On a multicopter's folding arm, a threaded lock ring is run back by hand to free the hinge, and this part must keep it from running off. The lock ring has an M33 x 1.5 thread and a flat rear face out to 36 mm diameter; it is screwed on from the rear during assembly, before this part. After 18 mm of travel its rear face must stop level with a shoulder of 31 mm diameter on the hinge. Behind that shoulder is a spigot of 26.65 mm, and the end of a 30 mm tube with 27 mm bore, bonded on the spigot, sits 3 mm behind the shoulder. Output is 600 a year, for use in dust and spray.

The lock ring comes on from behind, so a stop machined on the hinge would block it. A separate ring, slipped on afterwards, solves that, and the tube then traps it against the shoulder with no fastener.

It is a plain ring turned from 6061-T6 bar, 3 mm thick to fill the space between shoulder and tube. The 26.85 mm bore slides on the spigot with 0.2 mm of play.

The outside is 35 mm. The tube behind is only 30 mm, and a 33 mm thread would pass over it. At 35 mm the ring stands 1 mm proud of the thread all round, and still 0.9 mm if it sits off centre, which stops a ring turned by hand. It also stays inside the lock ring's 36 mm face, so no edge sticks out.

CAD program (FreeCAD, mm):

```python
"""Stop ring."""

import FreeCAD as App
import Part
from FreeCAD import Vector

SLIP = 0.1
BOND = 0.35
ROOT_D = 30
ROOT_WALL = 1.5
COLLAR_L = 3
COLLAR_D = 35


def ring(outer, inner, height):
    return Part.makeCylinder(outer / 2, height).cut(Part.makeCylinder(inner / 2, height))


FORK_SPIGOT = (ROOT_D - BOND) / 2 - ROOT_WALL
STOP_RING = (COLLAR_D, 2 * FORK_SPIGOT + 2 * SLIP, COLLAR_L)

result = ring(*STOP_RING)
Part.show(result)
```
